- Guards the boards, camera and video unit of a 0.66 kg FPV quadcopter and ties its arms together. 20 a year; metal printing isn't available.
- Datum: craft's centre, on top of the arms; x to the nose, z up.
- Below: four flat arms, 18 mm wide, on the diagonals. At z = 6: a 2 mm cross plate with 9.4 mm lobes on the same lines. M3 screws 14.3 and 32 mm out clamp everything, 1.3 kN each.
- Their nuts, knurled to 4.2 mm, reach 3.5 mm below the plate and mustn't turn.
- Boards, 36 mm square, z = 8 to 26, go in sideways. Their four M3 screws, at x, y = ±15.25, go up through the arms, heads and all, and seat under the plate.
- Nose: 19 to 20 mm camera, M2 side screws, tilting.
- Behind the boards: video unit up to 33.5 mm square, holes at 20 mm (M2) or 25.5 mm (M1.6). Tail: SMA antenna.
- 127 mm propellers centred at x, y = ±83.1 need 5 mm clearance.
- 200 N on top leaves no bend.

Boards that enter sideways need open flanks, so the guard is a lattice: two hoops over the top, a rail along each side and two posts behind the boards. A cutter can't reach inside it, and 20 a year don't justify a die. It is investment cast in A356 from printed patterns. The knock gives an estimated 100 MPa, above the as-cast yield of about 90, so it goes out for T6 (185).

Round feet of 11 mm and bosses of 8 mm carry the plate at z = 6. Their 4 mm holes let the knurls bite 0.1 mm a side.

The camera lugs stand 20.4 mm apart, leaving 0.4 mm for cast faces, and have curved tilt slots. The video pads centre on x = -41.5, so a 33.5 mm unit starts about 7 mm behind the boards. The tail ring is 3 mm thick, with a 1 mm deep hexagon seat that keeps the antenna socket from turning. The tail rails curve inward and pass the propellers at about 7 mm.

CAD program (build123d, mm):

```python
"""Cage."""

import functools
import math
from collections import defaultdict
from build123d import *

ARM_ANGLES = (0, 90, 180, 270)
INNER_SCREW, OUTER_SCREW = 14.3, 32  # from the centre
SCREW_RADII = (INNER_SCREW, OUTER_SCREW)
LEAD_IN = 0.3  # at the mouths of the screw holes
ARM_T = 5
PLATE_LOBE_W, PLATE_WAIST_R = 9.4, 20
KNURL_HOLE = 4
CAGE_HEADING = -45
FOOT_H, FOOT_D, FOOT_EDGE_R, BOSS_D = 6, 11, 2, 8
BOSS_XY = INNER_SCREW / math.sqrt(2)
CAST_PLAY = 0.4  # between a cast face and what must fit it
SEAT_H, SEAT_CROWN = 5, 0.5  # room above a seat, and what the seat takes off a foot
ARM_ROOM_W, ARM_ROOM_L = 20, 90  # the cage is flat underneath where it crosses an arm
VIDEO_AT, VIDEO_PAD_H = -41.5, 5
PAD_EDGE_R, PAD_CROWN = 0.7, 0.1
VIDEO_SEAT = 34  # flat at the pads' height, for a standard digital unit of 32.5 x 30.5 x 14.5 or 33.5 x 33.5 x 13
VIDEO_PATTERNS = ((20, 2.2, 7.6), (25.5, 1.8, 6.4))  # standard video unit patterns, for M2 and for the set's M1.6: pitch, hole, pad diameter
VIDEO_HEAD_ROOM = 3.6
CAMERA_W, CAMERA_SCREW_D = 20, 2  # standard micro camera on M2 side screws; one of 19 takes a washer at each side
LUG_Y, LUG_T, LUG_EDGE_R = (CAMERA_W + CAST_PLAY) / 2, 2.5, 0.6
LUG_AT, LUG_L, LUG_H, LUG_RISE = (36.5, 26.8), 20, 12.4, 10
TILT_SLOT, TILT_SLOT_W = ((-5.9, 1.2), (-1.8, 3.6), (2.1, 3)), CAMERA_SCREW_D + CAST_PLAY  # an arc, from the lug's centre; the second lies opposite
CAMERA_HEAD_ROOM = 4.4  # along each slot, for an M2 screw's head
RING_AT, RING_D, RING_L, RING_RISE, RING_EDGE_R = (-69.1, 0, 12), 11.6, 3, 10, 0.4
ANTENNA_HOLE = 6.8
ANTENNA_FLATS, ANTENNA_SEAT_H = 8.4, 1  # the hexagon is keyed in the ring, which leaves it a panel of 2
KNOTS = {
    "front foot": (22.3, 23, 2.6, 6, 10.5, 8, 0, 0),
    "chin": (29.7, 21.8, 3, 4, 6.6, 5.8, -15, 15),
    "nose": (45.6, 14.4, 15.5, 7.5, 5.6, 5.2, -21, 57),
    "brow": (26.4, 17.7, 41.1, 5, 6.4, 6.4, -12, -22),
    "temple": (13, 19.4, 45.1, 5.5, 6.8, 6.4, -1, -11),
    "ridge": (-4, 17.1, 46.3, 9, 6.6, 6.2, 13, 5),
    "crown": (-26.7, 10.5, 41.7, 5, 5.6, 5.4, 19, 17),
    "nape": (-52, 3.2, 29, 12, 3, 5.2, 0, 32),
    "tail": (-51, 0, 26.8, 12, 2.6, 9.5, 0, 32),
    "heel": (-30.5, 23.2, 2.7, 4.5, 7, 7, 8, 6),
    "rear foot": (-22, 23, 2.6, 6, 10.5, 8, 0, 0),
    "rail fork": (13.3, 23.8, 2.6, 3, 6, 6, 0, 0),
    "cheek": (26.7, 15, 7.7, 5, 3.6, 4.2, 0, 44),
    "shoulder": (-26.5, 14, 34.5, 3.5, 4.6, 4.4, -23, 86),
    "cross": (18, 0, 45.3, 6, 5.5, 2.6, None, -16),
    "fork": (8.7, 6.5, 43.7, 3, 3.3, 3, 56, 15),
    "spine front": (0.5, 0, 40.2, 4, 5, 4.6, 0, 21),
    "spine rear": (-15.5, 0, 34.5, 7, 5.5, 5, 0, 20),
    "keel": (-26.5, 0, 29, 4, 4.5, 5.5, 0, 26),
    "bridge": (-29, 0, 42, 4, 3, 3.8, 0, -5),
    "front boss": (BOSS_XY, BOSS_XY, 3.2, 4, 4, 3.6, 0, 0),
    "rear boss": (-BOSS_XY, BOSS_XY, 3.2, 4, 4, 3.6, 0, 0),
    "front tie": (BOSS_XY, 0, 3.4, 3.2, 3, 3.2, 0, 0),  # under the upper plate
    "rear tie": (-BOSS_XY, 0, 3.4, 3.2, 3, 3.2, 0, 0),
}
HOOP = (
    (("front foot", "fore"), ("chin", "aft")),
    (("chin", "fore"), (38.4, 19, 6.7, 4.8), ("nose", "aft")),
    (("nose", "fore"), (48.8, 12.7, 24.6, 5.2), (43.8, 13, 32, 5.4), (35.8, 15, 37.1, 6), ("brow", "fore")),
    (("brow", "aft"), ("temple", "fore")),
    (("temple", "aft"), ("ridge", "fore")),
    (("ridge", "aft"), (-16, 14, 44.4, 5.8), ("crown", "fore")),
    (("crown", "aft"), (-38.5, 5.7, 36.7, 5.2), ("nape", "fore")),
    (("nape", "in"), ("tail", "out")),
)
RAILS = (
    (("nape", "aft"), (-64.5, 3.6, 21, 5.2), (-68.7, 6.5, 12.5, 5.6), (-65, 10, 5, 6.5), (-55, 14.5, 1, 6.7), (-41, 20, 1.7, 6.7), ("heel", "aft")),
    (("heel", "fore"), ("rear foot", "aft")),
    (("rear foot", "fore"), (-14, 23.8, 2.6, 6), (0, 23.8, 2.6, 6), ("rail fork", "aft")),
    (("rail fork", "fore"), ("front foot", "aft")),
)
CHEEK = (
    (("chin", "in"), ("cheek", "out")),
    (("cheek", "fore"), (33.3, 13.5, 13.3, 3.4), (39.5, 13, 17, 3.8, 6), ("nose", "top")),
)
POST = (  # the knees stand clear of the video seat's whole width; the unit passes between them from the stack's room
    (("heel", "top"), (-30.7, 22.3, 11, 5.3), (-27.9, 19.7, 18, 5, 5.2), (-27.4, 19.4, 22.3, 5, 5.2), (-26.7, 16.7, 26, 4, 4.6), ("shoulder", "aft")),
    (("shoulder", "fore"), ("crown", "under")),
    (("shoulder", "in"), (-26.5, 6.5, 31.7, 3), ("keel", "out")),
)
ROOF = (
    (("cross", "fore"), (21, 4.2, 43.8, 2.6), (25, 11.2, 42.8, 2.7), ("brow", "in")),
    (("cross", "out"), (13.8, 3.4, 45.2, 2.3), ("fork", "in")),
    (("fork", "fore"), (12.5, 13, 46, 3.6), ("temple", "in")),
    (("spine front", "out"), (5.3, 3.8, 41.8, 3.4), ("fork", "aft")),
    (("spine rear", "fore"), (-6.5, 0, 38, 5.2), ("spine front", "aft")),
    (("spine rear", "out"), (-11.5, 7, 37.8, 3.6), (-4.5, 12.5, 40, 4.8), ("ridge", "under")),
    (("keel", "fore"), ("spine rear", "aft")),
    (("tail", "fore"), (-40.5, 0, 26, 5, 10), (-33.5, 0, 26, 4.5, 7), ("keel", "aft")),
    (("bridge", "out"), (-28.2, 4.5, 42.2, 4.4), ("crown", "in")),
    (("bridge", "fore"), (-22, 0, 38.3, 3), ("spine rear", "top")),
)
BRACES = (  # they pass beside the stack screws' heads
    (("cheek", "aft"), (22.5, 13.7, 4, 3), (18, 10, 3, 3), ("front boss", "fore")),
    (("rail fork", "in"), (10.6, 17.6, 3, 2.8), ("front boss", "out")),
    (("heel", "in"), (-27.5, 15, 2.6, 4.6), (-19, 10, 3.2, 3.2), ("rear boss", "aft")),
    (("front boss", "in"), ("front tie", "out")),
    (("rear boss", "in"), ("rear tie", "out")),
)
SWELLING_KNOTS = {
    "skid rear": (-37.3, 6.4, 39.2, 2, 4.5, 4, 19, 35),
    "skid front": (-9, 15.6, 45.8, 2, 4, 4, 16, 0),
    "cap rear": (-67.3, 0, 16.8, 2, 7, 3.5, 0, 68),
    "cap front": (-55.5, 0, 27.5, 2, 9, 5, 0, 35),
    "web foot": (38, 13.3, 15.2, 1.5, 2.4, 10, -10, 100),
    "web head": (35, 13.7, 35.3, 1.5, 2.6, 4, 20, 145),
    "fin rear": (-57, 0, 23.2, 2, 3, 5, 0, 0),
    "fin front": (-40, 0, 25.2, 2, 3, 6, 0, 0),
    "temple strut": (11.3, 11, 45.2, 1, 2, 2, 62, 15),
    "temple collar": (13.3, 18, 46.1, 1, 6, 4.4, 80, 0),
    "brow strut": (23.7, 9, 43.1, 1, 1.6, 1.6, 60, -10),
    "brow collar": (26.4, 15.8, 42, 1, 5.4, 3.6, 70, -20),
}
SWELLINGS = (
    (("skid rear", "fore"), (-31.5, 8.6, 43, 5.5), (-24.5, 11.3, 45.3, 5.5), (-16, 13.4, 45.7, 5), ("skid front", "aft")),  # skid on the crown
    (("cap rear", "fore"), (-62.5, 0, 23, 9, 5.5), ("cap front", "aft")),  # cap over the antenna ring
    (("web foot", "fore"), (41.3, 12.4, 18.6, 3, 9.5), (40.5, 11.9, 22, 3, 12), (43.5, 11.9, 25.5, 2.8, 6.5), (40.5, 12.5, 31.7, 3, 5.5), ("web head", "aft")),  # web behind the camera lug
    (("fin rear", "fore"), (-47, 0, 24.2, 3.4, 7), ("fin front", "aft")),  # straight fin under the keel
    (("temple strut", "fore"), (12.9, 15.3, 46.4, 7.2, 5.4), ("temple collar", "aft")),  # collars where the front struts meet the hoop
    (("brow strut", "fore"), (25.6, 13.4, 42.7, 5.8, 4.8), ("brow collar", "aft")),
)
ON_FLOOR, UNDER = (Align.CENTER, Align.CENTER, Align.MIN), (Align.CENTER, Align.CENTER, Align.MAX)
SQUARE = ((1, 1), (-1, 1), (-1, -1), (1, -1))
SIDES = {"fore": (0, 1), "aft": (0, -1), "out": (1, 1), "in": (1, -1), "top": (2, 1), "under": (2, -1)}
SWELL = 1.076  # a square section this much wider than a bar rounds off to the bar's diameter


def around(radius, start=0):
    """A point on each of the four arms' lines."""
    return [(radius * math.cos(math.radians(start + a)), radius * math.sin(math.radians(start + a))) for a in ARM_ANGLES]


CAGE_SCREW_SPOTS = [spot for radius in SCREW_RADII for spot in around(radius, -CAGE_HEADING)]


def video_holes(pitch):
    return [(VIDEO_AT + p * pitch / 2, q * pitch / 2) for p, q in SQUARE]


def knot_side(knot, side):
    """The four corners of one side of a knot's box. A crossing's box stands diagonally."""
    x, y, z, length, width, height, turn, rise = knot
    axis, sign = SIDES[side]
    corners = []
    for p, q in SQUARE[::sign]:
        a, b, c = ((sign, p, q), (q, sign, p), (p, q, sign))[axis]
        if turn is None:
            corner = Vector((a - b) * length / 4, (a + b) * width / 4, c * height * SWELL / 2)
        else:
            corner = Vector(a * length / 2, b * width * SWELL / 2, c * height * SWELL / 2).rotate(Axis.Z, turn)
        corners.append(Vector(x, y, z) + corner.rotate(Axis.Y, -rise))
    return corners


def bar_sides(first, sections, last):
    """The four-cornered sides of a bar that runs from one knot's side through square or oblong sections to another's."""
    centres = [sum(first, Vector()) / 4, *(Vector(s[:3]) for s in sections), sum(last, Vector()) / 4]
    across = Vector(0, 1, 0) if abs((centres[-1] - centres[0]).normalized().Y) < 0.8 else Vector(1, 0, 0)
    rings = []
    for section, before, at, after in zip(sections, centres, centres[1:], centres[2:]):
        way = ((at - before).normalized() + (after - at).normalized()).normalized()
        u = (across - way * across.dot(way)).normalized()
        rings.append([at + (u * p * section[3] + way.cross(u) * q * section[-1]) * SWELL / 2 for p, q in SQUARE])
    for ring in (*rings, last[::-1]):
        ring = min((ring[k:] + ring[:k] for k in range(4)), key=lambda r: sum((a - b).length ** 2 for a, b in zip(r, first)))
        yield from ([first[k - 1], first[k], ring[k], ring[k - 1]] for k in range(4))
        first = ring


def lattice(knots, bars):
    """Knots and bars, with their mirror images, as smooth solids in which every bar blends into its knots.

    This is box modelling: each side of the boxy net becomes one bicubic patch of its Catmull-Clark surface.
    """
    def both_hands(quads):
        spots = [tuple((round(p.X, 4), round(p.Y * hand, 4), round(p.Z, 4)) for p in quad[::hand]) for quad in quads for hand in (1, -1)]
        return {frozenset(quad): quad for quad in spots}

    ends = [[knot_side(knots[name], side) for name, side in (bar[0], bar[-1])] for bar in bars]
    boxes = [knot_side(knot, side) for knot in knots.values() for side in SIDES]
    tubes = [quad for bar, (first, last) in zip(bars, ends) for quad in bar_sides(first, bar[1:-1], last)]
    opened = both_hands([side for pair in ends for side in pair])
    net = [quad for key, quad in both_hands(boxes + tubes).items() if key not in opened]

    fans = defaultdict(list)  # each corner of the net, with the sides that meet there
    for quad in net:
        for k in range(4):
            fans[quad[k]].append(quad[k:] + quad[:k])

    def pole(corner, *toward):
        """The patches' control point at a corner, next to it along an edge, or next to it inside a side."""
        n = len(fans[corner])
        inner = [(Vector(a) * n + (Vector(b) + Vector(d)) * 2 + Vector(c)) / (n + 5) for a, b, c, d in fans[corner] if set(toward) <= {b, d}]
        return sum(inner, Vector()) / len(inner)

    patches = [
        Face.make_bezier_surface([
            [pole(a), pole(a, d), pole(d, a), pole(d)],
            [pole(a, b), pole(a, b, d), pole(d, a, c), pole(d, c)],
            [pole(b, a), pole(b, a, c), pole(c, b, d), pole(c, d)],
            [pole(b), pole(b, c), pole(c, b), pole(c)],
        ])
        for a, b, c, d in net
    ]
    return [Solid(Shell(group)) for group in Face.sew_faces(patches)]


@functools.cache
def cross_outline(play=0):
    """Four round-ended lobes with hollow waists."""
    width = PLATE_LOBE_W + 2 * play
    with BuildSketch() as outline:
        SlotCenterToCenter(2 * OUTER_SCREW, width)
        SlotCenterToCenter(2 * OUTER_SCREW, width, rotation=90)
        fillet(outline.vertices().sort_by_distance((0, 0))[:4], PLATE_WAIST_R - play)
    return outline.sketch


def drop_outline(first, first_d, second, second_d):
    """Two circles on the x axis, joined by their tangents."""
    lean = math.asin((first_d - second_d) / 2 / (second - first))
    half = [(at + d / 2 * math.sin(lean), d / 2 * math.cos(lean)) for at, d in ((first, first_d), (second, second_d))]
    with BuildSketch() as outline:
        Polygon(*[(x, -y) for x, y in half], *half[::-1], align=None)
        for at, d in ((first, first_d), (second, second_d)):
            with Locations((at, 0)):
                Circle(d / 2)
    return outline.sketch


def feet(stock):
    """A round foot at each outer screw and a boss at each inner one; the upper plate's seat takes off their crowns."""
    with BuildPart() as bosses:
        with Locations(*[(*spot, -stock) for spot in around(OUTER_SCREW, 45)]):
            Cylinder(FOOT_D / 2, FOOT_H + SEAT_CROWN + stock, align=ON_FLOOR)
        fillet(bosses.edges().group_by(Axis.Z)[-1], FOOT_EDGE_R)
        with Locations(*[(*spot, -stock) for spot in around(INNER_SCREW, 45)]):
            Cylinder(BOSS_D / 2, FOOT_H + SEAT_CROWN + stock, align=ON_FLOOR)
    return bosses.part


def camera_lug():
    """The left lug, a flat oval."""
    with BuildPart() as lug:
        with BuildSketch(Plane.XZ.offset(-LUG_Y)):
            with Locations(LUG_AT):
                Ellipse(LUG_L / 2, LUG_H / 2, rotation=LUG_RISE)
        extrude(amount=-LUG_T)
        fillet(lug.faces().filter_by(Axis.Y).edges(), LUG_EDGE_R)
    return lug.part


def tilt_slots(width):
    """Two arcs on opposite sides of the lug's centre, but not centred on it, in which the camera's side screws are set."""
    with BuildSketch() as slots:
        with Locations(LUG_AT):
            for turn in (LUG_RISE, LUG_RISE + 180):
                SlotArc(Edge.make_three_point_arc(*TILT_SLOT), width, rotation=turn)
    return slots.sketch


def video_pads():
    """Four drop-shaped pads, each with a place in both video patterns; the unit's seat takes off their crowns."""
    (near, _, near_d), (far, _, far_d) = VIDEO_PATTERNS
    pad = drop_outline(near / math.sqrt(2), near_d, far / math.sqrt(2), far_d)
    with BuildPart() as pads:
        with BuildSketch():
            with Locations((VIDEO_AT, 0)), PolarLocations(0, 4, 45):
                add(pad)
        extrude(amount=VIDEO_PAD_H + PAD_CROWN)
        fillet(pads.edges().group_by(Axis.Z)[-1], PAD_EDGE_R)
    return pads.part


def antenna_ring():
    with BuildPart() as ring:
        Cylinder(RING_D / 2, RING_L)
        fillet(ring.edges().filter_by(GeomType.CIRCLE), RING_EDGE_R)
    return ring.part


def cage_blank(stock=0):
    """The cage without its drilled holes, with so much stock under its feet."""
    ring_plane = Plane(RING_AT, x_dir=(0, 1, 0), z_dir=Vector(-1, 0, 0).rotate(Axis.Y, RING_RISE))
    with BuildPart() as cage:
        add(lattice(KNOTS, HOOP + RAILS + CHEEK + POST + ROOF + BRACES))
        add(lattice(SWELLING_KNOTS, SWELLINGS))
        add(feet(stock))
        # camera lugs, kept clear for the screw heads, and their tilt slots
        with BuildSketch(Plane.XZ):
            add(tilt_slots(CAMERA_HEAD_ROOM))
        extrude(amount=CAMERA_W, both=True, mode=Mode.SUBTRACT)
        add([lug := camera_lug(), lug.mirror(Plane.XZ)])
        with BuildSketch(Plane.XZ):
            add(tilt_slots(TILT_SLOT_W))
        extrude(amount=CAMERA_W, both=True, mode=Mode.SUBTRACT)
        # antenna ring, with the seat for the socket's hexagon on its inner side
        with Locations(ring_plane):
            add(antenna_ring())
            Cylinder(ANTENNA_HOLE / 2, 3 * RING_L, mode=Mode.SUBTRACT)
        with BuildSketch(ring_plane.offset(ANTENNA_SEAT_H - RING_L / 2)):
            RegularPolygon(ANTENNA_FLATS / 2, 6, major_radius=False)
        extrude(amount=-2 * RING_L, mode=Mode.SUBTRACT)
        # pads and seat of the video unit
        add(video_pads())
        with Locations((VIDEO_AT, 0, VIDEO_PAD_H)):
            Box(VIDEO_SEAT, VIDEO_SEAT, SEAT_H, align=ON_FLOOR, mode=Mode.SUBTRACT)
        # seat of the upper plate
        with BuildSketch(Plane.XY.offset(FOOT_H)):
            add(cross_outline(CAST_PLAY), rotation=45)
        extrude(amount=SEAT_H, mode=Mode.SUBTRACT)
        # lead-ins for the sleeve nuts
        with Locations(*[(*spot, FOOT_H) for spot in CAGE_SCREW_SPOTS]):
            Cone(KNURL_HOLE / 2 - LEAD_IN, KNURL_HOLE / 2 + LEAD_IN, 2 * LEAD_IN, align=UNDER, mode=Mode.SUBTRACT)
        # soles
        with BuildSketch(Plane.XY.offset(-stock)):
            Rectangle(ARM_ROOM_L, ARM_ROOM_W, rotation=45)
            Rectangle(ARM_ROOM_L, ARM_ROOM_W, rotation=-45)
        extrude(amount=-ARM_T, mode=Mode.SUBTRACT)
        # room for screw heads where the tail rails pass under the rear pads
        with Locations(*video_holes(VIDEO_PATTERNS[1][0])[1:3]):
            Cylinder(VIDEO_HEAD_ROOM / 2, ARM_T, align=UNDER, mode=Mode.SUBTRACT)
    return cage.part


with BuildPart() as cage:
    add(cage_blank())
    with Locations(Plane.XY.rotated((180, 0, 0))), Locations(*CAGE_SCREW_SPOTS):
        CounterSinkHole(KNURL_HOLE / 2, KNURL_HOLE / 2 + LEAD_IN, FOOT_H + 1, 90)
    for pitch, hole, _ in VIDEO_PATTERNS:
        with Locations(*[(*spot, VIDEO_PAD_H / 2) for spot in video_holes(pitch)]):
            Cylinder(hole / 2, 2 * VIDEO_PAD_H + 2, mode=Mode.SUBTRACT)

result = cage.part
```
